- Closes the valve head of a small diaphragm pump and leads air between its valves and its passages. Two per pump, 600 a year.
- Datum: centre of the face that meets the reed film; x along the head, y across, in mm.
- Film and valve plate below are 80 x 56; four 4.2 screws at 62 x 42 clamp the stack.
- 6 mm air passages arrive at x ±31, y ±6: suction at −x, delivery at +x.
- Reeds are 8 wide with round tips centred at x ±8, y ±6, and rooted at x ±17. The suction reeds close against this part; the delivery reeds open into it.
- Each head passes 8.4 L/min, at up to 10 kPa of vacuum.
- Clean, dry air.

This piece is a flat lid with four channels, two for each direction, and the reeds decide their widths. A suction reed must seal on the face around its channel, so that channel is 5.5 mm wide and leaves the 8 mm reed 1.25 mm to rest on along each side. A delivery reed must rise into its channel, so that one is 10 mm wide, 1 mm clear on each side and 2 mm beyond the tip.

All four are 4 mm deep, in a plate 7 mm thick. Air averages 3.2 m/s in the narrow pair: 70 cm³/s through 22 mm².

I mill it from 6061, since the reeds and the film need a flat face that the corner screws won't bow much. The channels have round ends and one depth, so they are cut in one set-up with the 4.5 mm screw holes.

The part in CadQuery (millimetres):

```python
"""Valve cover."""

import cadquery as cq

SIDES = (-1, 1)
CASE = (50, 80, 56)
PASSAGES = (62, 12)
HEAD_PITCH = (62, 42)
COVER_T = 7
REED_PORT = 8
REED_W = 8


def head_plate(t):
    return (
        cq.Workplane("XY")
        .box(CASE[1], CASE[2], t, centered=(True, True, False))
        .edges("|Z")
        .fillet(2)
        .faces(">Z")
        .workplane(origin=(0, 0, t))
        .rect(*HEAD_PITCH, forConstruction=True)
        .vertices()
        .hole(4.5)
    )


REED_ROWS = [s * PASSAGES[1] / 2 for s in SIDES]

end = PASSAGES[0] / 2

# suction: ends over the reed, which closes it
suction = (
    cq.Workplane("XY")
    .pushPoints([(-(end + REED_PORT) / 2, v) for v in REED_ROWS])
    .slot2D(end - REED_PORT + 5.5, 5.5)
    .extrude(4)
)

# delivery: the reed opens into it
delivery = (
    cq.Workplane("XY")
    .pushPoints([((end + REED_PORT - 1) / 2, v) for v in REED_ROWS])
    .slot2D(end - (REED_PORT - 1) + REED_W + 2, REED_W + 2)
    .extrude(4)
)

result = head_plate(COVER_T).cut(suction).cut(delivery)
```
